A belly panel carries a drone's camera gimbal on its inside and turns half over to bring it out. Datum: centre of the turning axis; x forward, z up, panel shut.

- Well: radius 65 mm, width 76 mm. Journals of 15 mm reach in to y = ±35.5.
- Belly skin: z = -14 on the centreline, about -10 at the sides.
- Two rear stops at x = -66 to -57, y = ±33 to ±38, underside at z = -5.
- Keepers in the well's sides take 6 × 2 mm bolts at x = 54, z = -3.7 to -1.7. Their actuators, 21 × 15 × 5 mm, ride here, as do a 23 × 17 × 8 mm turning servo and a 24 × 22 × 6 mm controller.
- Pan motor: 28 mm, base at z = -7.5, M2 threads at x = ±8.
- Payload 0.5 kg at 4 g. A bad landing presses 160 N on the front edge.
- Controller and actuators must stay dry. 20 a year.

Skin, bearings and mounts for five units all meet in one small panel. Printed in PA12 it is a single piece; machined or folded it would be many. It stands on one cheek in the powder, so both bearing bores come out round.

The panel is 126 × 75 mm, which leaves 0.5 mm at each side of the well and about as much where its corners swing past. The wall is 1.2 mm, with two cross ribs behind the axis. The cheeks carry 15.3 mm bores in 19.5 mm rings. At the rear their tops meet the stops.

The 160 N on the front edge becomes 160 × 63 / 54 / 2 = 93 N on each bolt. Each therefore runs in a guide 8 mm long, close to its keeper.

Walls round the front form a box for controller and actuators, open at the top for a lid. Unsealed, it would let water in by the leads' window in its rear wall, which is 21 × 5.5 mm, and by the 0.2 mm of play all round each bolt. So silicone closes the window round the leads and the joint under the lid, on the walls and on the three screw posts. It is a neutral-curing kind, as the acid kind corrodes copper. Grease fills the bolts' guides. The bolts slowly carry it out, so it is renewed at each service; to reach the controller, the lid is cut free and sealed afresh. A round seat lifts the pan motor clear of its leads and leaves 1.5 mm for a soft pad.

The part in CadQuery (millimetres):

```python
"""Turret cradle. The panel that shuts the well, with a cheek at each side that runs on a hub.

Drawn in the drone's coordinates: the turning axis, which is the brief's datum, lies at x = 38, z = 19.
"""

import math
import cadquery as cq

HULL = [
    (-412, 31, 53, 112, 87, 2.0, 2.1, 83), (-395, 30, 55, 108, 87, 2.0, 2.2, 83), (-375, 29, 57, 104, 87, 2.1, 2.3, 78),
    (-345, 30, 57, 104, 86, 2.0, 2.1, 66), (-300, 37, 51, 107, 86, 2.0, 2.0, 48), (-250, 47, 36, 112, 85, 2.1, 2.1, 26),
    (-190, 58, 15, 122, 83, 2.3, 2.2, 8), (-130, 66, 7, 133, 82, 2.4, 2.5, 0), (-60, 72, 5, 143, 80, 2.5, 2.7, 0),
    (0, 74, 5, 149, 80, 2.6, 2.8, 0), (60, 73, 5, 148, 80, 2.7, 2.8, 0), (100, 69, 6, 143, 79, 2.8, 2.8, 0),
    (137, 64, 8, 136, 77, 2.9, 2.8, 0), (170, 58, 10, 128, 74, 3.0, 2.8, 0), (205, 52, 13, 122, 71, 3.1, 2.7, 0),
    (240, 45, 19, 115, 67, 3.0, 2.5, 0), (260, 40, 24, 109, 64, 2.6, 2.4, 0), (275, 34, 28, 101, 61, 2.3, 2.3, 0),
    (288, 28, 31, 90, 58, 2.1, 2.2, 0), (300, 22, 34, 81, 56, 2.0, 2.1, 0), (315, 16, 36, 75, 55, 2.0, 2.0, 0),
    (332, 12, 37, 74, 55, 2.0, 2.0, 0), (350, 10, 37, 73, 54, 2.0, 2.0, 0), (372, 8, 37, 71, 52, 2.1, 1.9, 0),
    (386, 6, 41, 66, 50, 2.1, 1.9, 0), (395, 4, 43, 58, 48, 2.0, 2.0, 0), (400, 1, 44, 48, 46, 2.0, 2.0, 0)]
FILL = 0.2
PLAY = 0.3
TURRET_SERVO = dict(length=23, height=17, shaft_in=5.5)
LUG_HOLE = 3.5
LUG_T = 2
ARM_Z = 3.8
ARM_T = 1.6
POST_D = 6.4
BAY_X = 38
BAY = (134, 96)
FLIP_Z = 19
WELL_HALF = 38
WELL_TOP = 33
CRADLE, CRADLE_WALL, CHEEK_Y, CHEEK_END, CRADLE_RIBS = (126, 75), 1.2, 35.5, 14, (-62.4, -34)
BOX_REAR = (17.5, 26)
BOX_STEP = (11, 14.5)
BOX_TOP = 19
LID_SCREWS = [(32, 33), (32, -33), (59, 0)]
BOX_WINDOW = ((-27.5, -6.5), (10, 15.5))  # silicone closes it round the leads, and seals the lid
LATCH_AT = (54, 18.5, 10)
LATCH_SERVO = (21, 15, 5)
BOLT = (25, 6, 2)
BOLT_PLAY = 0.2  # grease fills it in the guides
BOLT_GUIDE = 8
HUB_D = 15
GIMBAL_BORE = 5
STATOR_HOLES = 16
PAN_Z = 11.5
PAN_PAD, PAN_WASHER, PAD_SQUEEZE, PAD_FLOOR = (24, 9, 2), (6, 2, 1.5), 0.5, 1.5  # the pan motor floats between foam and rubber
GIMBAL_BOARD = (24, 22, 6)
GIMBAL_BOARD_AT = (BAY_X + 33, -18, 9)
SIDES = (1, -1)  # left, right
FAR = 400


def shifted(plane, x=0, y=0, z=0):
    return cq.Plane(plane.toWorldCoords((x, y, z)), plane.xDir, plane.zDir)


def downward(plane, x, y, z):
    """At that point of a plane, with z along the plane's y."""
    return cq.Plane(plane.toWorldCoords((x, y, z)), plane.xDir, plane.yDir)


def rod(d, z0, z1, on=cq.Plane.XY(), x=0, y=0):
    return cq.Workplane(shifted(on, x, y, z0)).circle(d / 2).extrude(z1 - z0).val()


def block(x, y, z, on=cq.Plane.XY()):
    return cq.Workplane(shifted(on, x[0], y[0], z[0])).box(x[1] - x[0], y[1] - y[0], z[1] - z[0], centered=False).val()


def about(size, middle=0):
    return middle - size / 2, middle + size / 2


def prism(corners, z0, z1, on=cq.Plane.XY()):
    return cq.Workplane(shifted(on, z=z0)).polyline(corners).close().extrude(z1 - z0).val()


def steps(a, b, count):
    return [a + (b - a) * k / count for k in range(count + 1)]


def bisect(values, s):
    """How many of the rising values lie at or below s."""
    return sum(v <= s for v in values)


def between(rows, s):
    """The row at s, on smooth curves through the rows."""
    k = min(max(bisect([r[0] for r in rows], s) - 1, 0), len(rows) - 2)

    def slope(j, i):
        a, b, c = rows[max(j - 1, 0)], rows[j], rows[min(j + 1, len(rows) - 1)]
        if a is b or b is c:
            return (c[i] - a[i]) / (c[0] - a[0])
        p, q = b[0] - a[0], c[0] - b[0]
        return ((b[i] - a[i]) * q / p + (c[i] - b[i]) * p / q) / (p + q)

    h = rows[k + 1][0] - rows[k][0]
    t = (s - rows[k][0]) / h
    return [(1 + 2 * t) * (1 - t) ** 2 * rows[k][i] + t * (1 - t) ** 2 * h * slope(k, i) + t * t * (3 - 2 * t) * rows[k + 1][i] + t * t * (t - 1) * h * slope(k + 1, i)
            for i in range(1, len(rows[0]))]


def lug_holes(servo):
    return -servo["shaft_in"] - LUG_HOLE, servo["length"] - servo["shaft_in"] + LUG_HOLE


def hull_half(x, wall, count):
    """Points (y, z) of the left half of the section at x, from keel to back; they lie closest at the widest line."""
    half, keel, back, mid, above, below, _ = between(HULL, x)
    if wall:
        less = [wall * math.hypot(1, (a - b) / 2) for a, b in zip(between(HULL, x + 1), between(HULL, x - 1))]
        half, keel, back = half - less[0], keel + less[1], back - less[2]
    points = [(0, keel)]
    for high, full, way in ((mid - keel, below, -1), (back - mid, above, 1)):
        fine = []
        for t in steps(0, 1, 120):
            c, s = abs(math.cos(math.pi / 2 * t * t)), math.sin(math.pi / 2 * t * t)
            r = ((c / half) ** full + (s / high) ** full) ** (-1 / full)
            fine.append((r * c, mid + way * r * s))
        run = [0]
        for p, q in zip(fine, fine[1:]):
            run.append(run[-1] + math.dist(p, q))
        quarter = []
        for f in steps(0, 1, count):
            s = run[-1] * (0.7 * (1 - math.cos(f * math.pi / 2)) + 0.3 * f)
            i = min(bisect(run, s), len(run) - 1)
            quarter.append(tuple(p + (q - p) * (s - run[i - 1]) / (run[i] - run[i - 1]) for p, q in zip(fine[i - 1], fine[i])))
        points += quarter[::way][1:]
    return points


def hull_section(x, wall=0, count=8):
    left = hull_half(x, wall, count)
    points = [cq.Vector(x, y, z) for y, z in left] + [cq.Vector(x, -y, z) for y, z in left[-2::-1]]
    across = cq.Vector(0, left[1][0], 0)
    return cq.Wire.assembleEdges([cq.Edge.makeSpline(points, tangents=[across, across], parameters=list(range(len(points))), scale=False)])


BAY_PLANE = cq.Plane((BAY_X, 0, 0), (1, 0, 0), (0, 0, 1))
FLIP = cq.Plane((BAY_X, 0, FLIP_Z), (1, 0, 0), (0, 1, 0))  # the cradle's axis: x forward, y down
TURRET_SERVO_PLANE = shifted(FLIP, z=CHEEK_Y + FILL + ARM_T / 2 - ARM_Z)  # the servo rides in the cradle, its arm stands in the left hub
TURRET_LUGS = [downward(TURRET_SERVO_PLANE, x, 0, -TURRET_SERVO["height"] / 2) for x in lug_holes(TURRET_SERVO)]
PAN_SCREW_SPOTS = [(x, 0) for x in about(STATOR_HOLES, BAY_X)]
PAD_Z = PAN_Z - PAN_PAD[2] + PAD_SQUEEZE
LATCHES = [cq.Plane((BAY_X + LATCH_AT[0], side * LATCH_AT[1], LATCH_AT[2]), (0, side, 0), (0, 0, 1)) for side in SIDES]  # under each latch's servo, x outward
BOLT_Z = LATCH_SERVO[2] + PLAY


def bay_loft(wall=0):
    return cq.Solid.makeLoft([hull_section(x, wall) for x in steps(*about(BAY[0] + 8, BAY_X), 4)])


def by_bolt(latch, y0, y1, grow):
    """A block round that latch's bolt, between two distances from the drone's middle."""
    return block((y0 - LATCH_AT[1], y1 - LATCH_AT[1]), about(BOLT[1] + 2 * grow), (BOLT_Z - grow, BOLT_Z + BOLT[2] + grow), latch)


def box_plan(inset):
    """The cradle's box from above; its rear wall steps round the turret's servo."""
    (near, far), front, half = (x + inset for x in BOX_REAR), CRADLE[0] / 2 - inset, CRADLE[1] / 2 - inset
    return [(near, -half), (front, -half), (front, half), (far, half), (far, BOX_STEP[1] - inset / 2), (near, BOX_STEP[0] - inset / 2)]


end, ring = CRADLE[0] / 2 + 1, HUB_D + 4.5
cheek = [(-end, FLIP_Z), (end, FLIP_Z), (end, FLIP_Z - CHEEK_END), (end - 9, FLIP_Z - CHEEK_END), (0, -5), (9 - end, FLIP_Z - CHEEK_END), (-end, FLIP_Z - CHEEK_END)]
cheeks = [part for side in SIDES for part in (prism(cheek, *sorted((side * (CRADLE[1] / 2 - CRADLE_WALL), side * WELL_HALF)), FLIP), rod(ring, *sorted((side * CHEEK_Y, side * WELL_HALF)), FLIP))]
bosses = [*(block(about(CRADLE_WALL + 0.2, BAY_X + x), about(FAR), (0, CHEEK_END - 2)) for x in CRADLE_RIBS), rod(PAN_PAD[0] + 1, 0, PAD_Z, BAY_PLANE),
          *(rod(POST_D - 1, LUG_T / 2, FLIP_Z, lug) for lug in TURRET_LUGS),
          *(block(about(4, GIMBAL_BOARD_AT[0] + x), about(GIMBAL_BOARD[1] - 2, GIMBAL_BOARD_AT[1]), (0, GIMBAL_BOARD_AT[2])) for x in about(GIMBAL_BOARD[0] - 8))]
holes = [rod(HUB_D + PLAY, *about(FAR), FLIP), *(rod(1.7, 0, LUG_T / 2 + 5.5, lug) for lug in TURRET_LUGS),
         *(by_bolt(latch, LATCH_AT[1], WELL_HALF, BOLT_PLAY) for latch in LATCHES), *(rod(1.7, BOX_TOP - 6.2, BOX_TOP + 1, BAY_PLANE, x, y) for x, y in LID_SCREWS),
         block((BOX_REAR[0] - 1, BOX_REAR[0] + CRADLE_WALL + 1), *BOX_WINDOW, BAY_PLANE), prism(box_plan(-PLAY), BOX_TOP, WELL_TOP, BAY_PLANE),
         *(rod(d, 0, z, cq.Plane((x, y, 0), (0, 1, 0), (0, 0, 1))) for x, y in PAN_SCREW_SPOTS for d, z in ((3, PAN_Z), (PAN_WASHER[0] + 0.4, PAD_Z - PAD_FLOOR)))]
guide_from = CRADLE[1] / 2 - BOLT_GUIDE - LATCH_AT[1]

box = prism(box_plan(0), 0, BOX_TOP, BAY_PLANE).cut(prism(box_plan(CRADLE_WALL), 0, BOX_TOP, BAY_PLANE))
box = box.fuse(*(rod(POST_D - 1, 0, BOX_TOP, BAY_PLANE, x, y) for x, y in LID_SCREWS)).clean()
for latch in LATCHES:  # the bolt's guide, and two pads for its servo
    box = box.fuse(block((guide_from, guide_from + BOLT_GUIDE), about(BOLT[1] + 4), (-LATCH_AT[2], BOX_TOP - LATCH_AT[2]), latch)).clean()
    box = box.fuse(*(block(about(4, x), about(LATCH_SERVO[1] - 2), (-LATCH_AT[2], 0), latch) for x in about(LATCH_SERVO[0] - 7))).clean()

room = bay_loft(CRADLE_WALL).cut(*cheeks, *bosses, box).clean()
room = room.fuse(block(about(GIMBAL_BORE + 1), (-PAN_PAD[0] / 2 - 1, GIMBAL_BORE / 2 + 0.5), (PAD_Z - 3.2, PAN_Z), BAY_PLANE)).clean()  # the leads' way under the pan motor

cradle = bay_loft().cut(room).clean()
cradle = cradle.intersect(block(about(CRADLE[0]), about(CRADLE[1]), (0, WELL_TOP), BAY_PLANE)).clean()
cradle = cradle.cut(*holes).clean()

result = cq.Workplane(obj=cradle)
```
